Ten of these carry the electronics tray of a warehouse robot above its base plate. The base's top face is the datum, and the tray's underside lies 137.1 mm above it.

M6 screws come from both sides. From below they reach 12 mm past the base's top face, and from above 11 to 13 mm past the tray's underside. At the tightest place a battery holder allows a diameter of no more than 20 mm.

Someone leaning on the bodywork can put 300 N down on one post. A kick can push its top sideways with 100 N. The tray must sit flat on all ten. Dry interior; 10,000 a year.

Ten thousand a year, all alike and round, suits bar work: face, chamfer and tap both ends. Facing sets the 137.1 mm length, and that is what keeps the tray flat.

I use 12 mm bar in 6061-T6. It leaves a 3 mm wall round the M6 thread and clears the battery holder easily. The threads are 16 mm deep, so the longest screw, 13 mm in, never bottoms before it clamps.

Leaning is no problem: 300 N over 85 mm² is 3.5 MPa. The kick governs. With both ends clamped, the bending is 100 N × 137 / 2 = 6.9 N m, and the tapped end has 159 mm³ to resist it, which gives 43 MPa.

The 0.5 mm chamfers remove the burr, so the ends sit square. The aluminium stays bare.

The part in build123d (millimetres):

```python
"""Tray post."""

from build123d import *

T8 = 7.94
PITCH = {3: 0.5, 4: 0.7, 5: 0.8, 6: 1, 8: 1.25, 10: 1.5}
LEAD_IN = 0.5
UP = (Align.CENTER, Align.CENTER, Align.MIN)
DOWN = (Align.CENTER, Align.CENTER, Align.MAX)
BASE_Z = 25
FLOOR = BASE_Z + T8
POST_THREAD = 16
TRAY_Z = 170
SPACER_D = 12


def holes(points, diameter, depth=200, on=Plane.XY.offset(100)):
    """Holes down from a face; through a plate if no face is named."""
    with Locations(on), Locations(*points):
        Cylinder(diameter / 2, depth, align=DOWN, mode=Mode.SUBTRACT)


def tapped(points, size, depth, on):
    """Blind threads, with the tap drill three pitches deeper."""
    holes(points, size, depth, on)
    holes(points, round(size - PITCH[size] + 0.01, 1), depth + 3 * PITCH[size], on)


def top(z):
    return Plane.XY.offset(z)


def underside(z=0):
    """A face that looks down; its y runs against the piece's."""
    return Plane((0, 0, z), x_dir=(1, 0, 0), z_dir=(0, 0, -1))


length = TRAY_Z - FLOOR

with BuildPart() as part:
    Cylinder(SPACER_D / 2, length, align=UP)
    chamfer(part.edges().filter_by(GeomType.CIRCLE), LEAD_IN)
    for end in (top(length), underside()):
        tapped([(0, 0)], 6, POST_THREAD, end)

result = part.part
```
